- Link between shoulder and elbow of a light desktop robot arm.
- Datum: shoulder axis, and the plane of both horn faces, z = 0. The elbow axis is at x = 120; the link lies on the +z side.
- At each axis: a round horn Ø21 mm with a pilot Ø8.6 × 1.2 mm, two 2.2 mm screws 7 mm either side along x, and an M3 centre screw (head 5.6 mm) driven from the +z side.
- Assist band, 5 mm wide: ends 29 mm from the shoulder axis, 126° from the link towards its rear edge (+y), 5.9 mm above z = 0, pulling 10.5 N.
- Elbow cover: a Ø32.4 mm disc, outer face at z = 16, drawn to the rear wall by a 2 mm screw at z = 9.3.
- Leads: three come over the rear edge near the elbow, one through the cover. All leave at the shoulder. Plugs of 7.8 × 2.6 × 14 mm must pass.
- Loads: 0.67 N m at the shoulder, 0.31 N m at the elbow.
- Indoors; 100 a year.

Strength is not the problem here. The floor at the shoulder end, 42 mm wide less its centre bore and 4.6 mm thick, taken alone and solid, sees 670 × 21 / 28,100 = 0.5 MPa. Leads and screw access set the shape.

The link is printed in PLA with the horn faces on the bed, so its layers run lengthwise. Both ends have a radius of 21 mm; the shank is 37 mm wide. Thickness falls from 19 mm to 16 mm at the elbow, level with the cover.

A recess of 16.5 mm radius at each end brings the horn screws down to a 4.6 mm floor, with a 7 mm hole over each centre screw. The shoulder recess is lengthened by 4.5 mm towards the elbow, as a mouth for the leads.

A channel 18 mm wide and 9.2 mm high joins the recesses and passes a plug on edge. Three leads enter by a 16 × 8.4 mm slot in the rear edge. The band's peg stands on a lug and has a head that keeps the band on.

The model, in CadQuery:

```python
"""Upper arm."""

import math
import cadquery as cq

UPPER_LENGTH = 120
FIT = 0.3  # on the diameter, between the horn's pilot and its bore
LEAD_IN = 0.5
SMALL_CLEAR = 2.4
SMALL_SINK = 4.8
HORN_SCREW_R = 7
HORN_RING_D, HORN_RING_H = 8.6, 1.2  # the pilot on the round horn
DISC_T = 5
END_R, END_FLARE, SHANK_W, UPPER_T, UPPER_BEVEL = 21, 75, 37, 19, 2.5
HEAD_T, RAMP_FROM, RAMP_TO = 16, 70, 100  # the link thins toward the elbow
RECESS_R, RECESS_FLOOR, ACCESS_HOLE = 16.5, 4.6, 7
MOUTH_R, MOUTH_X = 8, 13
CHANNEL_W, CHANNEL_H, CHANNEL_ROOF = 18, 9.2, 2.5
SLOT_X, SLOT_LENGTH, SLOT_H, SLOT_ROUND = 88, 16, 8.4, 2  # the wrist leads enter at the rear edge
LUG_R, LUG_ANGLE, LUG_W, LUG_T = 29, 126, 7.2, 3.2  # the band clears the hub at both ends of the range
PEG_D, PEG_H, PEG_HEAD, PEG_HEAD_T = 5, 5.4, 8, 0.7  # at both ends of the band
CAP_T = 2
CAP_SINK = 2.2
CAP_SCREW = cq.Vector(0, END_R, (HEAD_T - CAP_T - RECESS_FLOOR) / 2)  # in the rear edge, above the recess's floor


def polar(radius, angle):
    return (radius * math.cos(math.radians(angle)), radius * math.sin(math.radians(angle)))


def pear(r0, r1, length):
    """Two circles, at the origin and at x = length, and the tangents between them."""
    angle = math.degrees(math.acos((r0 - r1) / length))
    x0, y0 = polar(r0, angle)
    x1, y1 = polar(r1, angle)
    return (
        cq.Workplane("XY")
        .moveTo(x0, y0)
        .threePointArc((-r0, 0), (x0, -y0))
        .lineTo(length + x1, -y1)
        .threePointArc((length + r1, 0), (length + x1, y1))
        .close()
    )


def horn_seat(depth):
    """Pilot bore for a round horn at z = 0, and its two screw holes."""
    r = HORN_RING_D / 2 + FIT / 2
    bore = (
        cq.Workplane("XZ")
        .polyline([(0, 0), (r + LEAD_IN, 0), (r, LEAD_IN), (r, depth), (0, depth)])
        .close()
        .revolve(360, (0, 0), (0, 1))
    )
    screws = (
        cq.Workplane("XY")
        .pushPoints([(HORN_SCREW_R, 0), (-HORN_SCREW_R, 0)])
        .circle(SMALL_CLEAR / 2)
        .extrude(DISC_T)
    )
    return bore.union(screws)


def band_peg():
    """From z = 0 up; the cone under its head keeps the band on."""
    cone = (PEG_HEAD - PEG_D) / 2
    top = PEG_H + cone + PEG_HEAD_T
    return (
        cq.Workplane("XZ")
        .polyline([
            (0, 0),
            (PEG_D / 2, 0),
            (PEG_D / 2, PEG_H),
            (PEG_HEAD / 2, PEG_H + cone),
            (PEG_HEAD / 2, top),
            (0, top),
        ])
        .close()
        .revolve(360, (0, 0), (0, 1))
    )


x, y = polar(END_R, END_FLARE)
lean = 90 - END_FLARE
arm = (
    cq.Workplane("XY")
    .moveTo(x, y)
    .threePointArc((-END_R, 0), (x, -y))
    .spline(
        [(UPPER_LENGTH / 3, -SHANK_W / 2), (2 * UPPER_LENGTH / 3, -SHANK_W / 2), (UPPER_LENGTH - x, -y)],
        tangents=[polar(1, lean), polar(1, -lean)],
        includeCurrent=True,
    )
    .threePointArc((UPPER_LENGTH + END_R, 0), (UPPER_LENGTH - x, y))
    .spline(
        [(2 * UPPER_LENGTH / 3, SHANK_W / 2), (UPPER_LENGTH / 3, SHANK_W / 2), (x, y)],
        tangents=[polar(1, 180 + lean), polar(1, 180 - lean)],
        includeCurrent=True,
    )
    .close()
    .extrude(UPPER_T)
)
ramp = (
    cq.Workplane("XZ")
    .polyline([(RAMP_FROM, UPPER_T), (RAMP_TO, HEAD_T), (2 * UPPER_LENGTH, HEAD_T), (2 * UPPER_LENGTH, UPPER_T)])
    .close()
    .extrude(2 * END_R, both=True)
)
arm = (
    arm.cut(ramp)
    .edges()
    .filter(lambda e: e.BoundingBox().zmin > HEAD_T - 1 and e.geomType() != "LINE")
    .chamfer(UPPER_BEVEL)
)

arm = arm.cut(pear(RECESS_R, MOUTH_R, MOUTH_X).extrude(UPPER_T).translate((0, 0, RECESS_FLOOR)))
arm = arm.cut(cq.Workplane("XY", origin=(UPPER_LENGTH, 0, RECESS_FLOOR)).circle(RECESS_R).extrude(UPPER_T))

channel = (  # for the leads, from recess to recess
    cq.Workplane("YZ")
    .center(0, RECESS_FLOOR + CHANNEL_H / 2)
    .rect(CHANNEL_W, CHANNEL_H)
    .extrude(UPPER_LENGTH)
    .edges("|X and >Z")
    .chamfer(CHANNEL_ROOF)
)
slot = (  # in the rear edge
    cq.Workplane("XZ")
    .center(SLOT_X, RECESS_FLOOR + SLOT_H / 2)
    .rect(SLOT_LENGTH, SLOT_H)
    .extrude(-END_R)
    .edges("|Y and >Z")
    .fillet(SLOT_ROUND)
)
arm = arm.cut(channel).cut(slot)

seat = horn_seat(HORN_RING_H)
access = (  # a cone prints without support
    cq.Workplane("XZ")
    .polyline([
        (0, HORN_RING_H),
        (HORN_RING_D / 2 + FIT / 2, HORN_RING_H),
        (ACCESS_HOLE / 2, HORN_RING_H + 1.2),
        (ACCESS_HOLE / 2, RECESS_FLOOR),
        (0, RECESS_FLOOR),
    ])
    .close()
    .revolve(360, (0, 0), (0, 1))
)
for hub in [(0, 0, 0), (UPPER_LENGTH, 0, 0)]:
    arm = arm.cut(seat.translate(hub)).cut(access.translate(hub))

arm = (
    arm.copyWorkplane(cq.Workplane("ZX", origin=CAP_SCREW + cq.Vector(UPPER_LENGTH, 0, RECESS_FLOOR)))
    .cboreHole(SMALL_CLEAR, SMALL_SINK, CAP_SINK, END_R - RECESS_R + 1)
)

lug = (  # lug and peg for the band
    cq.Workplane("XY")
    .center((LUG_R + END_R) / 2, 0)
    .slot2D(LUG_R - END_R + LUG_W, LUG_W)
    .extrude(LUG_T)
    .rotate((0, 0, 0), (0, 0, 1), LUG_ANGLE)
)
arm = arm.union(lug).union(band_peg().translate((*polar(LUG_R, LUG_ANGLE), LUG_T)))

result = arm
```
